Sixty boats a year have a removable payload shelf, 5 mm thick, whose aft end lies on the top edge of an upright 12 mm plywood frame. The frame's edge is too narrow to take threads, so a piece behind the frame, flush with its top, must receive the two M4 x 10 thumb screws that hold the shelf, 96 mm apart and 8 mm aft of the frame's rear face. In a 5 g knock the 5 kg load pulls the shelf fore and aft with about 250 N, all of it through this piece. The screws are undone by hand on most trips, in damp air.

This is a plain bar, so it is sawn from ABS plate: 112 mm long, 16 mm deep and 12 mm high. The depth puts the screws on its middle line, 8 mm from the frame.

Screws that are undone on most trips need metal threads. Each end gets a heat-set M4 insert in a blind 5 mm hole, 8 mm deep plus the drill's point. The screw reaches 5 mm below the shelf, so it never bottoms, and 5.5 mm of plastic stands around the hole at the end and sides.

The bar is glued to the frame over 112 x 12 mm. The 250 N pull spreads to 0.19 MPa; because it acts at the top edge, 6 mm above the middle, bending adds 0.56 MPa there. Under 0.8 MPa is easy for an epoxy joint on plywood.

The model, in build123d:

```python
"""Shelf cleat."""

from build123d import *

INSERT_HOLE_L = 8
SHELF_CLEAT = (16, 112, 12)
SHELF_SCREW_Y = 48
LOW = (Align.CENTER, Align.CENTER, Align.MIN)
DOWN = (0, 0, -1)
SIDES = (-1, 1)  # starboard, port


def post(at, along, d, length, mode=Mode.ADD):
    with Locations(Plane(at, z_dir=along)):
        Cylinder(d / 2, length, align=LOW, mode=mode)


def bore(at, along, d, depth, point=False, lead=0):
    """A hole from a point on the surface; it may end in a drill's point, and begin with a lead-in."""
    post(at, along, d, depth, Mode.SUBTRACT)
    if point:
        with Locations(Plane(at, z_dir=along).offset(depth)):
            Cone(d / 2, 0, 0.3 * d, align=LOW, mode=Mode.SUBTRACT)
    if lead:
        with Locations(Plane(at, z_dir=along)):
            Cone(d / 2 + lead, d / 2, lead, align=LOW, mode=Mode.SUBTRACT)


def insert_hole(at, along, d):
    """A blind hole for a heat-set insert with that thread."""
    bore(at, along, d + 1, INSERT_HOLE_L, point=True)


with BuildPart() as cleat:
    Box(*SHELF_CLEAT, align=LOW)
    for side in SIDES:
        insert_hole((0, side * SHELF_SCREW_Y, SHELF_CLEAT[2]), DOWN, 4)

result = cleat.part
```
